Each leg of a knock-down crane is held to the hub by two pins, one above the other. A pair of these plates, one on each flank of the leg, carries the leg's moment to the upper pin.

Requirements, from the lower pin's axis:
- a sleeve of 44.75 mm outside diameter passes through at the datum; the upper pin, 29.7 mm, is 172 mm above it
- the leg is a 160 mm deep tube with 12 mm corner radii, centred on the datum and falling 3 degrees outward
- between the leg's flank and the hub's cheek there is 10.75 mm
- the hub's face is 80 mm inboard
- a cross plate joins the pair, 20 to 48 mm outboard and 153 to 165 mm up
- worst load: 64 kN on each plate, horizontal, at the upper pin
- 240 a year, for a wet hall

The plate works as a short cantilever. Its root is where the flat of the leg's flank ends, 68 mm above the datum, where the moment is 64 kN × 104 mm = 6.7 kN m. There it is 137 mm wide, so 10 mm of S355 sees roughly 213 MPa, with 1.7 in hand against yield. More thickness would not pass the cheek.

Above that the moment falls, so both flanks taper to a round end of 42 mm radius about the upper pin. That leaves 27 mm of metal round the hole. The foot is wider outboard, 82 mm against 55 mm, which keeps the inboard edge 25 mm off the hub.

The lower edge stops 60 mm below the datum, on the flat of the leg's flank, so a fillet weld fits under it. The outline and the 45 mm sleeve hole are laser cut. The 30 mm upper hole is drilled in line with its partner's after welding, as weld shrinkage would spoil holes cut before.

The part in FreeCAD (millimetres):

```python
"""Leg ear. Origin: the lower pin."""

import math
import FreeCAD as App
import Part
from FreeCAD import Vector

LEG_PLATE_T = 10
PIN_RISE = 172
LEG_PIN_D = 30
SLEEVE_D = 45
EAR_R, EAR_FRONT, EAR_BACK, EAR_DROP, EAR_KNEE = 42, 82, 55, 60, 70


def polar(radius, angle):
    return radius * math.cos(math.radians(angle)), radius * math.sin(math.radians(angle))


def tangent(point, centre, radius, turn):
    """Where a line from the point touches the circle; turn is 1 or -1."""
    dx, dy = point[0] - centre[0], point[1] - centre[1]
    x, y = polar(radius, math.degrees(math.atan2(dy, dx) + turn * math.acos(radius / math.hypot(dx, dy))))
    return centre[0] + x, centre[1] + y


def eared(corners, centre, radius):
    """A face through the corners, anticlockwise, closed over a round ear."""
    on, off = tangent(corners[-1], centre, radius, 1), tangent(corners[0], centre, radius, -1)
    flanks = Part.makePolygon([Vector(x, y, 0) for x, y in [off, *corners, on]])
    top = Vector(centre[0], centre[1] + radius, 0)
    arc = Part.Arc(Vector(*on, 0), top, Vector(*off, 0)).toShape()
    return Part.Face(Part.Wire(flanks.Edges + [arc]))


ear = eared([(-EAR_BACK, EAR_KNEE), (-EAR_BACK, -EAR_DROP), (EAR_FRONT, -EAR_DROP), (EAR_FRONT, EAR_KNEE)], (0, PIN_RISE), EAR_R).extrude(Vector(0, 0, LEG_PLATE_T))
ear = ear.cut(Part.makeCylinder(SLEEVE_D / 2, LEG_PLATE_T + 2, Vector(0, 0, -1)))
ear = ear.cut(Part.makeCylinder(LEG_PIN_D / 2, LEG_PLATE_T + 2, Vector(0, PIN_RISE, -1)))

result = ear
Part.show(result)
```
